Two equal arms, one 45 mm above the other, guide a mower's cutting deck up and down while keeping it level; this is the arm. It joins two parallel steel pins of 6 mm diameter, 80 mm apart, and swings from 30° below level to 6° above. At each end it fits between two cheeks whose inner faces taper from 61.3 to 60.5 mm apart, and the pins are held in the cheeks. At one end a round motor housing comes within 8 mm of the pin's axis; at the other, a flat wall that joins the cheeks comes within 6.9 mm of it. When the deck's rim runs into a root, 64 mm below the lower pin, the wheels can push with 140 N, which alone puts about 340 N along the lower arm when it is level; a hit off to one side also twists it. Grass, water and dust get everywhere. We build 40,000 arms a year.

The 340 N comes from 140 N of push plus 140 x 64 / 45 = 199 N of tilting. That is a small load, so stiffness in twist decides the shape, not strength. Glass-filled PA6 is stiff, wears slowly on a pin that turns so little, and can be moulded with the bores in place.

The arm is one wide plate with two eyes at each end. The eyes' outer faces are 60 mm apart, which fills the cheeks with 0.25 to 0.65 mm of play a side. The plate is 2.6 mm thick, with ribs along its edges and across its ends, and a crossed pair on each face that resists the twist.

Each eye is 12 mm across and 10 mm wide, so it clears the motor housing by at least 2 mm, and the wall at the other end by 0.9 mm. Half of 340 N on 6 x 10 mm is under 3 MPa. The bores are 6.2 mm, loose enough to turn with dirt in them. The mould parts through the pins' axes, and a slide on each side forms the bores.

The part in CadQuery (millimetres):

```python
"""Deck link. One of the two parallel arms from which the deck hangs: a ribbed plate with two eyes at each end."""

import math
import cadquery as cq

LINK_L = 80
LINK_HALF = 30
PIN_D = 6
EYE_D = 12
EYE_W = 10


def ribs(body, lines, tip, t=1.6, draft=0.6):
    """Straight ribs between pairs of points, t thick at the tip."""
    flare = abs(tip) * math.tan(math.radians(draft))
    for (xa, ya), (xb, yb) in lines:
        length = math.dist((xa, ya), (xb, yb))
        plane = cq.Plane(
            origin=((xa + xb) / 2, (ya + yb) / 2, 0),
            xDir=(xb - xa, yb - ya, 0),
            normal=(0, 0, 1),
        )
        rib = (
            cq.Workplane(plane)
            .rect(length + 2 * flare, t + 2 * flare)
            .workplane(offset=tip)
            .rect(length, t)
            .loft(ruled=True)
        )
        body = body.union(rib)
    return body


def across(pivots, y0, y1, d):
    """Cylinders along Y through points of (x, z)."""
    return (
        cq.Workplane("XZ", origin=(0, max(y0, y1), 0))
        .pushPoints(pivots)
        .circle(d / 2)
        .extrude(abs(y1 - y0))
    )


ends, side, clear = [(0, 0), (-LINK_L, 0)], LINK_HALF - EYE_W / 2, EYE_D / 2 + 2
xs = (clear - LINK_L, -clear)

link = cq.Workplane("XY", origin=(-LINK_L / 2, 0, 0)).box(xs[1] - xs[0], 2 * side, 2.6)
for s in (1, -1):
    frame = [((-2, y), (2 - LINK_L, y)) for y in (side, -side)] + [((x, -side), (x, side)) for x in xs]
    diagonals = [((xs[0], y), (xs[1], -y)) for y in (side, -side)]
    link = ribs(link, frame, s * 4.5, 2.6, draft=1)
    link = ribs(link, diagonals, s * 4, 1.8, draft=1)
    link = link.union(across(ends, s * (LINK_HALF - EYE_W), s * LINK_HALF, EYE_D))
link = link.cut(across(ends, -LINK_HALF, LINK_HALF, PIN_D + 0.2))

result = link
```
